- A delivery robot's front swivel caster hangs beside the nose of a pivoting arm. This part joins the two.
- Datum: the swivel axis, at the top of the caster's mounting plate; x outward, y rearward.
- Caster: plate 60 square with 6.6 mm holes at (±22.5, ±22.5), screwed from below. Its wheel touches the floor 24 from the axis, in any direction.
- Arm: a flat seat at the datum's height, 30 wide, from x 49 to 79 and y 44 to 91. It ends at y 91 in an upright step, and has M8 threads at (64, 54) and (64, 80).
- Load: 193 N in loaded braking; design for 400 N to cover bumps.
- One on each side of the robot, mirrored: 300 a year. Wet floors.

Caster plate and seat lie at one height, so a flat plate does the job without a bend. It is laser cut from 6.35 mm mild steel, tapped and zinc plated against wet floors. All holes go straight through, so the same piece turned over serves the other side.

The wheel pushes the plate up, off its seat, so the worst section runs through the nearer M8 hole. There about 49 of metal is left, and the wheel can stand 84 + 24 = 108 away. That gives 400 × 108 = 43 N m and 131 MPa, a little over half the steel's yield. A 4.76 plate would see 234 MPa, which is its yield.

The thickness also gives the caster's M6 threads one full diameter. The rear end is square and butts against the arm's step, which sets the bracket straight. The step can only push, so the two M8 screws must be tight: their clamping keeps the bracket from turning. The outline tapers straight from caster to seat, with corners rounded to 5.

The model, in build123d:

```python
"""Rocker bracket. Reaches from the arm's nose to the front caster's swivel; the right one lies turned over."""

from build123d import *

CUT = Mode.SUBTRACT
SIDES = (-1, 1)


def four(x, y):
    return [(a * x, b * y) for b in SIDES for a in SIDES]


BASE_PLATE = 6.35
CLEAR = {3: 3.4, 4: 4.5, 5: 5.5, 6: 6.6, 8: 9}
COLUMN_X = 105
PIVOT_POST = (46, 30)
FLANGE_T = 1
ARM_W = 30
ARM_CORNER = 5
ARM_X = COLUMN_X + PIVOT_POST[0] / 2 + FLANGE_T + ARM_W / 2
ARM_NOSE_Y = -139
ARM_STEP_Y = -92
ARM_SCREW_YS = (-129, -103)
FRONT_CASTER = (80, -183)
CASTER_PLATE = 60
CASTER_HOLES = four(22.5, 22.5)


def circles(points, diameter):
    with Locations(*points):
        Circle(diameter / 2, mode=CUT)


def tapped(table):
    for thread, points in table.items():
        circles(points, thread)


x, y, half = ARM_X - FRONT_CASTER[0], ARM_STEP_Y - FRONT_CASTER[1], CASTER_PLATE / 2 + 2
with BuildPart() as part:
    with BuildSketch() as blank:
        Polygon((-half, -half), (half, -half), (x + ARM_W / 2, ARM_NOSE_Y - FRONT_CASTER[1]), (x + ARM_W / 2, y), (x - ARM_W / 2, y), (-half, half), align=None)
        fillet(blank.vertices(), ARM_CORNER)
        circles([(x, at - FRONT_CASTER[1]) for at in ARM_SCREW_YS], CLEAR[8])
        tapped({6: CASTER_HOLES})
    extrude(amount=BASE_PLATE)

result = part.part
```
